- Covers a pressure test port on a water valve and seals it a second time, should the port's rubber cores leak. Taken off and refitted by hand. Heights are from the port's lip, outward.
- Port: 13.5 mm lip at 0; M10 x 1 thread from 2 to 6.3, where the nozzle ends.
- Soft washer: EPDM, 10.2 mm across, 1.5 mm thick, lying on the nozzle's end. It should be squeezed 0.25 mm, no more, and stay in the cap.
- Tether: an eye of 12 mm bore, 1.8 mm thick, from 1.5 to 3.3. It must keep hold of the loose cap, yet let it turn.
- The neighbouring port's axis is 21.6 mm away, and fingers need to get between.
- Worst case: 25 bar under the washer, 37.5 bar at proof.
- Heating and cooling circuits, -20 to 120 °C.
- 100,000 a year; each valve has two.

A hand-tightened cap could crush its washer, so metal stops it first. The blind hole is 7.55 mm deep, while nozzle and washer together take 6.3 + 1.5 = 7.8 mm. When the foot meets the port's lip, the rubber is squeezed by 0.25 mm.

Behind the M10 x 1 thread is a relief of 10.4 mm. It gives the threading tool room to run out, and it keeps the 10.2 mm washer in the cap. If the cores leak at proof pressure, the thread holds about 3.75 x 79 mm² = 295 N.

The tether's eye stretches over the 13.5 mm foot into a groove 11.9 mm across and 2 mm wide, where the cap turns freely. The groove leaves 0.95 mm of brass outside the thread. The 15.6 mm head stops the eye on the other side; it is diamond knurled for wet fingers and leaves 6 mm to the next cap.

The cap is round throughout, so C360 bar is turned and knurled.

The model, in FreeCAD:

```python
"""Port cap. Its head is diamond knurled."""

import FreeCAD as App
import Part
from FreeCAD import Vector

PORT_M = (10, 1)
RELIEF_W = 2
SEAL_W = 2
PLAY = 0.1
HEX_L = 17.7
PORT_L = 30
CAP_D = 15.6
TETHER_T = 1.8
TETHER_GAP = 2.6
EYE_D = 12
LIP_D = 13.5
NOZZLE_L = 27
PAD_T = 1.5
CAP_FOOT = HEX_L + SEAL_W + 1
UP = Vector(0, 0, 1)


def section(outline):
    """The half section of a turned shape, in the XZ plane."""
    points = [Vector(d / 2, 0, z) for d, z in outline]
    return Part.Face(Part.makePolygon(points + points[:1]))


def turn(outline):
    """A solid of revolution about Z; its ends are flat."""
    ends = [(0, z) for d, z in (outline[-1], outline[0]) if d]
    return section(outline + ends).revolve(Vector(0, 0, 0), UP, 360)


def groove(mouth, root, z, width):
    profile = section([(mouth, z), (root, z), (root, z + width), (mouth, z + width)])
    return profile.revolve(Vector(0, 0, 0), UP, 360)


CAP_GROOVE_H = HEX_L + TETHER_T + TETHER_GAP
CAP_L, CAP_ROOF = PORT_L - CAP_FOOT, NOZZLE_L + PAD_T - 0.25 - CAP_FOOT
CAP_OUTSIDE = [
    (LIP_D - 0.6, 0),
    (LIP_D, 0.3),
    (LIP_D, CAP_GROOVE_H + SEAL_W - CAP_FOOT),
    (CAP_D, CAP_GROOVE_H + SEAL_W - CAP_FOOT),
    (CAP_D, CAP_L - 0.7),
    (CAP_D - 1.4, CAP_L),
]
CAP_GROOVE = (LIP_D, EYE_D - PLAY, CAP_GROOVE_H - CAP_FOOT, SEAL_W)
CAP_RELIEF = (PORT_M[0], PORT_M[0] + 0.4, CAP_ROOF - RELIEF_W, RELIEF_W)

cap = turn(CAP_OUTSIDE)
cap = cap.cut(Part.makeCylinder(PORT_M[0] / 2, CAP_ROOF))
cap = cap.cut(groove(*CAP_GROOVE))
cap = cap.cut(groove(*CAP_RELIEF))

result = cap.removeSplitter()
Part.show(result)
```
